We need the inner race of a single-row bearing that carries the whole output of a small robot joint. Datum is its front face, z rearward.

It is pressed on a ground steel seat of 12.605 to 12.610 mm, between a bracket at z = 0 and a 13.8 mm flange at z = 3. Interference must stay within 0.002 to 0.012 mm, since this seat centres the reducer. Fifteen 1.5 mm balls run at z = 2.1 on a 15.7 mm circle. The outer race has a bore of 16.6 mm and a gothic-arch track, 0.8 mm radius, 30° contact. Balls are stocked in gauges 0.001 mm apart, and chosen for 0 to 0.002 mm of preload once the inner race is on its seat. Balls are dropped in with the inner race pushed to one side. A cage with a 15.1 mm bore follows.

Worst load: 56 N radial with 0.44 N m of tilt, at up to 100 rpm. Greased, indoors. Quantity: 1,000 a year.

One row of balls must take radial load and tilt, so the track is a gothic arch of 0.8 mm radius that touches each ball at 30° on either side. The ring is 100Cr6, turned, hardened to 60 HRC, then ground in bore, back and track.

Its outside is 14.8 mm. Pushed against the outer race, it leaves 16.6 − 14.8 = 1.8 mm on the wide side, enough for a 1.5 mm ball, and it clears the cage by 0.15 mm. About 0.8 mm of steel remains under the track.

A width of 3 mm fills the space between bracket and flange, which locks the race endways. The bore is held to 12.598 to 12.603 mm, which gives the asked interference at both limits. Pressing swells so thin a ring, so the track circle is ground 0.01 mm small. On its seat it grows by nearly nine tenths of the interference, 0.002 to 0.010 mm, so it can stay up to 0.008 mm small. The balls, gauged to the pressed race, take up what is left.

The model, in build123d:

```python
"""Inner race."""

import math
from build123d import *

LEAD = 0.1  # lead-in chamfer on thin walls
PLATE_T = 1
CARRIER_D = 12.6
CARRIER_T = 3.4
FLANGE_T = 0.4
INNER_RACE_D = 14.8
BALL_D = 1.5
BALL_CIRCLE = 15.7
BALL_AT = 3.1
TRACK_SWELL = 0.01  # the inner track is ground this much under, since pressing swells the ring
ARCH_R, CONTACT_ANGLE = 0.8, 30  # gothic arch of both raceways
GEAR_AT = PLATE_T + CARRIER_T
FLANGE_AT = GEAR_AT - FLANGE_T


def polar(radius, angle):
    return radius * math.cos(math.radians(angle)), radius * math.sin(math.radians(angle))


def half_section(*corners):
    """Half the section of a turned piece, from corners (diameter, z) or (diameter, z, chamfer)."""
    spots = [Vector(c[0] / 2, c[1]) for c in corners]
    outline = []
    for k, (corner, spot) in enumerate(zip(corners, spots)):
        if len(corner) == 3:
            outline += [spot + (near - spot).normalized() * corner[2] for near in (spots[k - 1], spots[(k + 1) % len(spots)])]
        else:
            outline.append(spot)
    return Plane.XZ * Face(Wire.make_polygon(outline))


def raceway():
    """Section of the ball track: a gothic arch in each race, about z = 0."""
    outward, axial = polar(ARCH_R - BALL_D / 2, CONTACT_ANGLE)
    arches = []
    for side, circle in ((1, BALL_CIRCLE - TRACK_SWELL), (-1, BALL_CIRCLE)):
        with BuildSketch(Plane.XZ) as arch:
            with Locations((circle / 2 + side * outward, axial)):
                Circle(ARCH_R)
            with Locations((circle / 2 + side * outward, -axial)):
                Circle(ARCH_R, mode=Mode.INTERSECT)
        arches.append(arch.sketch)
    return dict(zip(("inner", "outer"), arches))


width = FLANGE_AT - PLATE_T
track = Pos(Z=BALL_AT - PLATE_T) * raceway()["inner"]
with BuildPart() as race:
    revolve(half_section((CARRIER_D, 0), (INNER_RACE_D, 0, LEAD), (INNER_RACE_D, width), (CARRIER_D, width, LEAD)), Axis.Z)
    revolve(track, Axis.Z, mode=Mode.SUBTRACT)

result = race.part
```
